A flooded electric motor drives each propeller of an underwater drone. This part carries its shaft bearings and its stator. The datum is the front end, z = 0, with z toward the propeller.

- Bushes: two, 7 mm outside, pressed 4 mm deep into the two ends, at z = 0 and z = 31. Each has a flange, 11 mm across and 1 mm thick, that rests on the end face.
- Nylon base: 12 mm thick, from z = 0 to 12, with a 10 mm bore; it holds the part.
- Stator: 12 mm bore, 16 mm long, starting at z = 14.
- The magnets turn round the stator with an air gap of only 0.5 mm.
- Loads: 40 N of thrust either way, 0.5 N m of torque, 3,600 rpm.
- Always wet with sea water, inside and out.
- 80 a year.

With a 0.5 mm air gap, bushes and stator have to share one axis. I therefore put both bush seats and the stator's spigot on one piece, and finish them in one chucking: the spigot is turned and the seats are reamed H7. Stainless 316 bears the sea water and keeps its size when the bushes are pressed in.

The bore is 7 mm from end to end, so a single reamer makes both seats. The spigot is 11.9 mm across, which leaves 0.05 mm all round for the stator's adhesive and hardly lets it sit off centre.

The shank in the base is 9.5 mm across and knurled, so that the bond holds torque as well as thrust. It is knurled while the bar is still solid, since its wall is only 1.25 mm afterwards. Between base and stator stands a 15 mm flange, 2 mm thick. It seats against the base and takes thrust in that direction without the adhesive.

The model, in build123d:

```python
"""Bearing tube. Its front end, the brief's z = 0, lies at z = -29 here."""

from build123d import *

BASE_Z0, BASE_Z1 = -29, -17
TUBE_D = 11.9
TUBE_Z = 2
TUBE_SHANK, TUBE_FLANGE, BUSH_LEAD = 9.5, 15, 0.3  # its knurled shank is bonded into the base, which lies between its flange and the front bush's
BUSH_D = 7
STATOR_Z = -15
EDGE = 0.5


def outline(points, radius=0, plane=Plane.XY):
    area = sum(a[0] * b[1] - b[0] * a[1] for a, b in zip(points, [*points[1:], points[0]]))
    with BuildSketch(plane) as sketch:
        Polygon(*(points if area > 0 else points[::-1]), align=None)
        if radius:
            fillet(sketch.vertices(), radius)
    return sketch.sketch


def half_section(points):
    return outline(points, plane=Plane.XZ)


seat, shank, flange, spigot = BUSH_D / 2, TUBE_SHANK / 2, TUBE_FLANGE / 2, TUBE_D / 2
with BuildPart() as tube:
    revolve(half_section([(seat, BASE_Z0 + BUSH_LEAD), (seat + BUSH_LEAD, BASE_Z0), (shank - BUSH_LEAD, BASE_Z0), (shank, BASE_Z0 + BUSH_LEAD), (shank, BASE_Z1),
                          (flange, BASE_Z1), (flange, STATOR_Z), (spigot, STATOR_Z), (spigot, TUBE_Z - EDGE), (spigot - EDGE, TUBE_Z),
                          (seat + BUSH_LEAD, TUBE_Z), (seat, TUBE_Z - BUSH_LEAD)]), Axis.Z)

result = tube.part
```
